- Holds an air cylinder that presses a sealing nose sideways onto a regulator's port.
- Datum: top of an aluminium base plate, 12.7 mm thick, at the regulator's centre. The plate can be drilled and tapped, and ends 152 mm out.
- The cylinder's front face is 149 mm out and its axis 43.3 up. Its body is 75.5 mm square, with M8 threads at 56.5 x 56.5 mm, 16 deep.
- The rod carries a hexagonal holder, 25.4 across flats, that moves inward from the cylinder's face. Nothing may stand higher than 28 mm under its path.
- The nest's side is 60 mm out.
- Thrust: 1,560 N, pushing the cylinder away from the regulator.
- The cylinder must lift out for service, and a removed bracket must return to the same place.
- 60 a year.

The cylinder hangs only 5.5 mm above the base, so no foot fits under it. The foot points toward the nest, which also suits the load. The thrust makes 1,560 x 43.3 = 67.5 N m about the heel, and two M8 screws 35 mm in front of the heel hold it with about 1 kN each.

The foot is 22 high with sunk screw heads, so the holder passes above. It is 42 wide, which just clears the heads of the lower cylinder screws. Two 6 mm dowel holes bring the bracket back to its place.

The upright plate is 13 thick, 90 wide and 92 high. A 32 mm slot, open at the top, lets cylinder and holder lift out together. At the slot's foot the upper screws' half of the thrust gives about 21 MPa.

I mill it from a 6061 block on two sides, with the foot's holes from above, and anodise it.

CAD program (FreeCAD, mm):

```python
"""Seal bracket. It stands on z = 0 behind x = 0, which lies 136 mm out from the regulator's centre; x runs toward the regulator. Its foot points at the nest, so that the screws there hold the cylinder's moment about the heel."""

import FreeCAD as App
import Part
from FreeCAD import Vector

X, Z = Vector(1, 0, 0), Vector(0, 0, 1)
SIDES = (-1, 1)
T127 = 12.7
CLEAR = {3: 3.4, 4: 4.5, 5: 5.5, 6: 6.6, 8: 9, 10: 11}
SPOT = {6: 11, 8: 14, 10: 21}  # counterbores for ISO 4762 heads
SUNK = {6: 6.5, 8: 8.5}
PIN_SLIP = 0.03
PORT_Z = 56
SEAL_BRACKET_W = 90
SEAL_BRACKET_H = 92
PLATE = 13
FOOT_L, FOOT_W, FOOT_H = 32, 42, 22  # of a seal bracket, toward the nest
FOOT_SCREW_X, FOOT_DOWEL_X, FOOT_HOLE_Y = 22, 8, 11.5
CYL_HOLES = [(u * 56.5 / 2, v * 56.5 / 2) for u in SIDES for v in SIDES]


def drill(shape, d, depth, points, way=Z):
    """Holes from points along way."""
    return shape.cut([Part.makeCylinder(d / 2, depth, Vector(*p), way) for p in points])


def counterbore(shape, m, through, points, way):
    shape = drill(shape, CLEAR[m], through, points, way)
    return drill(shape, SPOT[m], SUNK[m], points, way)


def prism(half, amount, x):
    """An outline, mirrored about y = 0 and extruded along x; a corner's third number is its radius."""
    corners = [(c[0], c[1]) for c in half] + [(-c[0], c[1]) for c in half[::-1]]
    points = [Vector(x, y, z) for y, z in corners]
    solid = Part.Face(Part.makePolygon(points + points[:1])).extrude(Vector(amount, 0, 0))
    for y, z, radius in (c for c in half if len(c) == 3):
        edges = [
            e for e in solid.Edges
            if abs(e.CenterOfMass.x - x - amount / 2) < 0.001
            and abs(abs(e.CenterOfMass.y) - y) < 0.001
            and abs(e.CenterOfMass.z - z) < 0.001
        ]
        solid = solid.makeFillet(radius, edges)
    return solid


def foot_holes(x, z=0):
    return [(x, s * FOOT_HOLE_Y, z) for s in SIDES]


axis = PORT_Z - T127
half = [(SEAL_BRACKET_W / 2, 0), (SEAL_BRACKET_W / 2, SEAL_BRACKET_H, 4), (16, SEAL_BRACKET_H, 2), (16, axis - 16, 12)]
bracket = prism(half, PLATE, -PLATE)  # the slot lets the cylinder lift out
foot = Part.makeBox(FOOT_L, FOOT_W, FOOT_H, Vector(0, -FOOT_W / 2, 0))
bracket = bracket.fuse(foot).removeSplitter()
bracket = drill(bracket, CLEAR[8], PLATE, [(-PLATE, u, axis + v) for u, v in CYL_HOLES], X)
bracket = counterbore(bracket, 8, FOOT_H, foot_holes(FOOT_SCREW_X, FOOT_H), -Z)
bracket = drill(bracket, 6 + PIN_SLIP, FOOT_H, foot_holes(FOOT_DOWEL_X))

result = bracket
Part.show(result)
```
